The control panel of a heat press is covered by a clear film, 111 × 81 mm. This part goes on top of the film. It frames the display and leads the finger to the right key.

From the panel's middle, in mm, right and up positive:
- Display, 30.4 × 17.4, centred at (-6, 0).
- Four round keys, 8.4 across, at -24, -12, 0 and 12, all 18 below the middle. They are pressed through the film and lie level with the panel.
- Four 3 mm lamps at -26.5 and 14.5, each at heights 2.5 and -5.
- Five fastener ends show in the panel, all within 52 sideways and 36 up or down. They should be hidden.
- It is wiped clean daily. Two panels per machine make 6,000 a year.

Black polyester, 0.5 mm thick and self-adhesive, covers the whole film and hides the fastener ends. Because the keys lie level with the panel, the sheet's thickness is what a finger feels: each 9 mm hole is a shallow well over its key.

The other openings follow what lies beneath. The window is 31 × 18 mm, 0.3 mm clear of the display on every side, and the lamp holes are 3.4 mm.

The sheet is cut in one stroke with a steel-rule die, which needs about 3 mm of material between cuts. The keys set the limit here: 9 mm holes on a 12 mm pitch leave exactly 3 mm. Rounded outer corners, 2 mm in radius, are less likely to lift when the panel is wiped.

The model, in FreeCAD:

```python
"""Overlay. Self-adhesive, on the membrane: it frames the display, and its holes guide a finger onto the keys."""

import FreeCAD as App
import Part
from FreeCAD import Vector

OVERLAY_W = 111
OVERLAY_H = 81
OVERLAY_T = 0.5
WINDOW_U, WINDOW_W, WINDOW_H = -6, 31, 18
KEY_D, KEY_PITCH, KEY_V = 9, 12, -18
KEYS = [(WINDOW_U + (i - 1.5) * KEY_PITCH, KEY_V) for i in range(4)]
LAMP_D = 3.4
LAMPS = [(WINDOW_U + u, v) for u in (-20.5, 20.5) for v in (2.5, -5)]


def rounded_plate(width, height, radius, u=0):
    """Plate of the overlay's thickness, centred on (u, 0), with rounded corners."""
    plate = Part.makeBox(width, height, OVERLAY_T, Vector(u - width / 2, -height / 2, 0))
    corners = [e for e in plate.Edges if abs(e.tangentAt(e.FirstParameter).z) > 0.99]
    return plate.makeFillet(radius, corners)


def display_openings(margin):
    """Window, key and lamp holes about the middle of an overlay."""
    window = rounded_plate(WINDOW_W + margin, WINDOW_H + margin, 0.8, WINDOW_U)
    keys = [Part.makeCylinder((KEY_D + margin) / 2, OVERLAY_T, Vector(u, v, 0)) for u, v in KEYS]
    lamps = [Part.makeCylinder((LAMP_D + margin) / 2, OVERLAY_T, Vector(u, v, 0)) for u, v in LAMPS]
    return window.multiFuse(keys + lamps)


overlay = rounded_plate(OVERLAY_W, OVERLAY_H, 2).cut(display_openings(0))

result = overlay
Part.show(result)
```
